- Job: seal a suction pool cleaner's head to the pool floor, yet let it slide, ride over drain covers and climb coves.
- Datum: the floor, and the vertical axis of the head's foot.
- Foot: the part turns freely round a neck 98.6 mm across, between faces 8 and 12 mm above the floor. The soft sole below the neck is 140 mm across, cut flat at the rear 62 mm from the axis. The brim above is 124 mm across. The part must go on over the sole by hand.
- Room: 450 mm across. Other parts pass 32 mm above the floor outside the foot.
- Load: suction of up to 5 kPa underneath. It must always bleed some water, so that the head can still step forward.
- Environment: chlorinated water, sun, rough plaster.
- Quantity: 30,000 a year.

The part has to stretch over a 140 mm sole and follow an uneven floor, so it is moulded in TPU. The centre hole is 100 mm: 0.7 mm of radial play on the neck, and a stretch of at most 40% in fitting. The hub is 3 mm thick in a 4 mm track, which leaves 1 mm for sand.

The hub's underside stands 8.5 mm off the floor, over the sole. The sheet then steps down to lie flat from a radius of 150 mm, and thins to 1.8 mm at the rim so that it bends to the floor. Forty-four 5 mm holes and five 9 mm holes, 1,180 mm² together, bleed the suction. The 9 mm ones sit on the raised slope, clear of the floor.

Thirty-six radial fins, 30 mm high, lift the edge over obstacles. Each stands on its own lobe of a scalloped rim, so it bends alone. They taper from 3.2 mm by 1 degree a side, and everything leaves a two-plate mould. A film gate fills the sheet from the centre hole and is cut out afterwards.

The model, in FreeCAD:

```python
"""Finned disc."""

import math
import FreeCAD as App
import Part
from FreeCAD import Vector

WALL = 2.4
DISC_R, DISC_HOLE_R, DISC_T = 203, 50, 3
DISC_LIFT, DISC_HUB_R, DISC_STEP_LIFT, DISC_STEP_R, DISC_FLAT_R, DISC_EDGE_T = 8.5, 77, 4.5, 90, 150, 1.8
FINS, FIN_ROOT_R, FIN_HEIGHT, FIN_NOSE, FIN_T, FIN_DRAFT = 36, 145, 31, 9, 3.2, 1
LOBE_R, LOBE_W, NOTCH_R, NOTCH_W = 183, 10, 157, 6
VENT_D, VENT_RINGS, VENT_GROUPS, VENT_SPREAD = 5, (94, 117, 139), 6, 15
RELIEF_D, RELIEF_R, RELIEF_PAIR_ANGLE, RELIEF_SPREAD = 9, 83, 210, 8

Z_AXIS = Vector(0, 0, 1)


def profile(points, rounds=()):
    """A closed outline; rounds lists (corner number, radius)."""
    radii = dict(rounds)
    arcs, starts, ends = [], [], []
    for i, corner in enumerate(points):
        if i not in radii:
            arcs.append(None)
            starts.append(corner)
            ends.append(corner)
            continue
        radius = radii[i]
        back = (points[i - 1] - corner).normalize()
        ahead = (points[(i + 1) % len(points)] - corner).normalize()
        half = back.getAngle(ahead) / 2
        start = corner + back * (radius / math.tan(half))
        end = corner + ahead * (radius / math.tan(half))
        middle = corner + (back + ahead).normalize() * (radius / math.sin(half) - radius)
        arcs.append(Part.Arc(start, middle, end).toShape())
        starts.append(start)
        ends.append(end)
    edges = []
    for i, arc in enumerate(arcs):
        if arc:
            edges.append(arc)
        edges.append(Part.LineSegment(ends[i], starts[(i + 1) % len(points)]).toShape())
    return Part.Face(Part.Wire(edges))


def polar(radius, angle, z=0):
    return Vector(radius * math.cos(math.radians(angle)), radius * math.sin(math.radians(angle)), z)


def make_fin():
    side = [(FIN_ROOT_R - 4, 1.2), (LOBE_R - 0.5, 0.3), (DISC_R, FIN_HEIGHT - FIN_NOSE), (DISC_R, FIN_HEIGHT + 1.5)]
    fin = profile([Vector(x, -FIN_T, z) for x, z in side], rounds=[(3, 4), (2, 3)]).extrude(Vector(0, 2 * FIN_T, 0))
    lean = (FIN_HEIGHT + 2) * math.tan(math.radians(FIN_DRAFT))
    wedge = [(-FIN_T / 2, 0), (FIN_T / 2, 0), (FIN_T / 2 - lean, FIN_HEIGHT + 2), (lean - FIN_T / 2, FIN_HEIGHT + 2)]
    return fin.common(profile([Vector(0, y, z) for y, z in wedge]).extrude(Vector(DISC_R + 1, 0, 0)))


def make_finned_disc():
    top = DISC_LIFT + DISC_T
    # The raised hub lies on the foot's sole, which holds the large holes clear of the floor
    section = [(DISC_HOLE_R, DISC_LIFT), (DISC_HUB_R - 2, DISC_LIFT), (DISC_STEP_R, DISC_STEP_LIFT), (DISC_FLAT_R, 0), (DISC_R, 0), (DISC_R, DISC_EDGE_T), (LOBE_R - 10, DISC_EDGE_T),
               (DISC_FLAT_R, WALL), (DISC_STEP_R, DISC_STEP_LIFT + DISC_T), (DISC_HUB_R + 1, top - 1), (DISC_HUB_R, top), (DISC_HOLE_R, top)]
    disc = profile([Vector(x, 0, z) for x, z in section]).revolve(Vector(0, 0, 0), Z_AXIS, 360)

    # Scalloped rim: a lobe under each fin
    pitch, lobe, notch = 360 / FINS, math.degrees(LOBE_W / 2 / LOBE_R), math.degrees(NOTCH_W / 2 / NOTCH_R)
    tooth = [(NOTCH_R, notch - pitch / 2), (LOBE_R, -lobe), (LOBE_R, lobe), (NOTCH_R, pitch / 2 - notch)]
    corners = [polar(r, a + k * pitch, -2 * top) for k in range(FINS) for r, a in tooth]
    rim = profile(corners, rounds=[(i, 3) for i in range(len(corners))])
    disc = disc.common(rim.extrude(Vector(0, 0, 4 * top)))

    # Holes that limit the disc's grip on the floor
    holes = []
    for radius in VENT_RINGS:
        for turn in (0,) if radius == VENT_RINGS[-1] else (-VENT_SPREAD, 0, VENT_SPREAD):
            for k in range(VENT_GROUPS):
                holes.append((VENT_D, radius, turn + k * 360 / VENT_GROUPS))
    for k in range(1, VENT_GROUPS):
        holes.append((RELIEF_D, RELIEF_R, RELIEF_PAIR_ANGLE + k * 360 / VENT_GROUPS))
    for turn in (-RELIEF_SPREAD, RELIEF_SPREAD):
        holes.append((VENT_D, RELIEF_R - 1.5, RELIEF_PAIR_ANGLE + turn))
    disc = disc.cut([Part.makeCylinder(d / 2, 4 * top, polar(r, a, -2 * top)) for d, r, a in holes])

    fin = make_fin()
    disc = disc.fuse([fin.rotated(Vector(0, 0, 0), Z_AXIS, k * pitch) for k in range(FINS)])
    return disc.removeSplitter()


result = make_finned_disc()
Part.show(result)
```
